Twenty-four glass capillaries, 75 mm long and 1.2 to 1.8 mm across, are spun flat at 11,000 rpm on this disc. Heights are from the underside of its steel hub, which is 24 mm across, knurled, with a groove 1 mm deep from 12 to 15 mm; the hub's shoulder is at 24 mm. The tubes lie at height 24, their outer ends at 86 mm radius against a rubber ring 2.7 mm thick and 8 mm high, which stands at height 20 and must be replaceable. Each tube presses outward with 13 N. A clear cover, 88 mm in radius, has its underside at 28 mm and centres in a cone of 17 mm radius at height 24, widening 0.5 mm per millimetre. The chamber's radius is 103 mm. Users pick tubes out by fingertip and wash the disc in detergent. 3,000 are made a year.

Twenty-four slots would make a machined disc slow to produce, so it is moulded straight on to the hub. The groove holds it endwise and the knurl carries the torque. PA6 with 30% glass is light and stiff: at 91.5 mm radius the rim runs at 105 m/s, and as a free ring carries 1,360 × 105² = 15 MPa. Local stress at the slots is to be proved by spinning.

The slots are 2 mm wide at the floor and open 8° a side, which frees the mould and guides the tube in. The table is 4 mm thick, with 2 mm left under each slot. At the cone, where the slots crowd together, 1.9 mm or more of material still stands between them.

Toward the rim the table drops to a gutter 4 mm below the tubes, so a fingertip can get under them. A 2.5 mm groove pinches the rubber ring by 0.2 mm, without glue. The rim, 2.8 to 2.9 mm thick, rises to 31 mm and surrounds the cover's edge.

The part in build123d (millimetres):

```python
"""Rotor."""

from math import radians, tan
from build123d import *

DRAFT = 1
HUB_Z, HUB_D, HUB_H, SHAFT_D, TAPER = 134, 24, 24, 14, 0.3  # the cone centres the rotor, and doesn't lock
NOTCHES = 3
NOTCH_W = 3.7
NOTCH_H = 7
NOTCH_LEAD = 4.7
HUB_GROOVE, SLEEVE_Z = (12, 15), 9  # the rotor is moulded into the groove and over a knurl
PLACES = 24
WORK_R = 86
SLOT_W = 2
SLOT_Z = HUB_H
ROTOR_R = 91.5
ROTOR_H = 31
RIM_R = 88.5
GUTTER_Z = 20
STRIP_H = 8
SEAT_R, SEAT_SLOPE = 17, 0.5  # the cone that centres the cover
SHAFT_H = 16
SCREW_D = 5
STUD_D = 12
STUD_RELIEF = 3
STUD_NECK = 9.4
STUD_Z = 28
STUD_TOP = 43
COVER_Z = HUB_Z + GUTTER_Z + STRIP_H
PILOT_D = 13
PILOT_PLAY = 0.03
UP = (Align.CENTER, Align.CENTER, Align.MIN)
CUT = Mode.SUBTRACT


def outline(*corners):
    """A face through corners (x, y) or (x, y, radius)."""
    with BuildSketch() as sketch:
        add(Face(Wire.make_polygon([c[:2] for c in corners])))
        for x, y, radius in (c for c in corners if len(c) == 3):
            fillet(sketch.vertices().sort_by_distance((x, y, 0))[0], radius)
    return sketch.face()


def turned(*corners, arc=360):
    """A profile (r, z) revolved about z; an arc lies evenly about -y."""
    return Solid.revolve(Plane.XZ * outline(*corners), arc, Axis.Z).rotate(Axis.Z, -90 - arc / 2)


def block(x, y, width, depth, tip, root, draft=DRAFT):
    """A rib or slot, width by depth at its tip, that widens toward its root."""
    grow = 2 * abs(root - tip) * tan(radians(draft))
    return Solid.make_loft([Pos(x, y, z) * Wire.make_rect(width + g, depth + g) for z, g in ((tip, 0), (root, grow))], ruled=True)


def cone_r(z):
    return (SHAFT_D - TAPER * z) / 2


def seat_r(z):
    return SEAT_R + SEAT_SLOPE * (z - SLOT_Z)


def make_hub():
    r, land, stud, neck, clear, (low, high) = HUB_D / 2, (PILOT_D - PILOT_PLAY) / 2, STUD_D / 2, STUD_NECK / 2, SCREW_D / 2 + 0.25, HUB_GROOVE
    throat, deep = cone_r(SHAFT_H), SHAFT_H + 2
    with BuildPart() as hub:
        add(turned((0, 0), (r - 0.5, 0), (r, 0.5), (r, low), (r - 1, low), (r - 1, high), (r, high), (r, HUB_H), (land, HUB_H, 0.4), (land, STUD_Z - 0.5), (land - 0.5, STUD_Z), (0, STUD_Z)))
        add(turned((0, STUD_Z), (neck, STUD_Z), (neck, STUD_Z + STUD_RELIEF), (stud, STUD_Z + STUD_RELIEF), (stud, STUD_TOP - 1), (stud - 1, STUD_TOP), (0, STUD_TOP)))
        add(turned((0, 0), (cone_r(0), 0), (throat, SHAFT_H), (throat, deep), (clear, deep + (throat - clear) * tan(radians(20))), (clear, STUD_TOP), (0, STUD_TOP)), mode=CUT)
        with PolarLocations(0, NOTCHES, angular_range=180):
            Box(HUB_D, NOTCH_W, NOTCH_H, align=UP, mode=CUT)
            Box(HUB_D, NOTCH_LEAD * 2 ** 0.5, NOTCH_LEAD * 2 ** 0.5, rotation=(45, 0, 0), mode=CUT)
    return hub.part


table, under, floor, seat, bead = SLOT_Z + SLOT_W, SLOT_Z - 2, GUTTER_Z - 3.5, COVER_Z - HUB_Z - 0.4, GUTTER_Z + 2.5
with BuildPart() as rotor:
    add(turned((9, SLEEVE_Z), (15, SLEEVE_Z), (15.3, under, 3), (66, under, 8), (74, floor, 8), (ROTOR_R - 0.3, floor, 4), (ROTOR_R, ROTOR_H, 0.8), (RIM_R + 0.1, ROTOR_H, 0.5),
               (RIM_R, GUTTER_Z, 1.5), (WORK_R, GUTTER_Z, 0.6), (WORK_R - 0.1, bead), (WORK_R - 1.5, bead), (WORK_R - 3, GUTTER_Z, 2), (76, GUTTER_Z, 3), (70, table, 2),
               (22.5, table), (21, seat), (seat_r(seat), seat), (SEAT_R, SLOT_Z), (9, SLOT_Z)))
    add(make_hub(), mode=CUT)
    with PolarLocations(46, PLACES):
        add(block(0, 0, 62, SLOT_W, SLOT_Z, seat + 1, 8), mode=CUT)

result = rotor.part
```
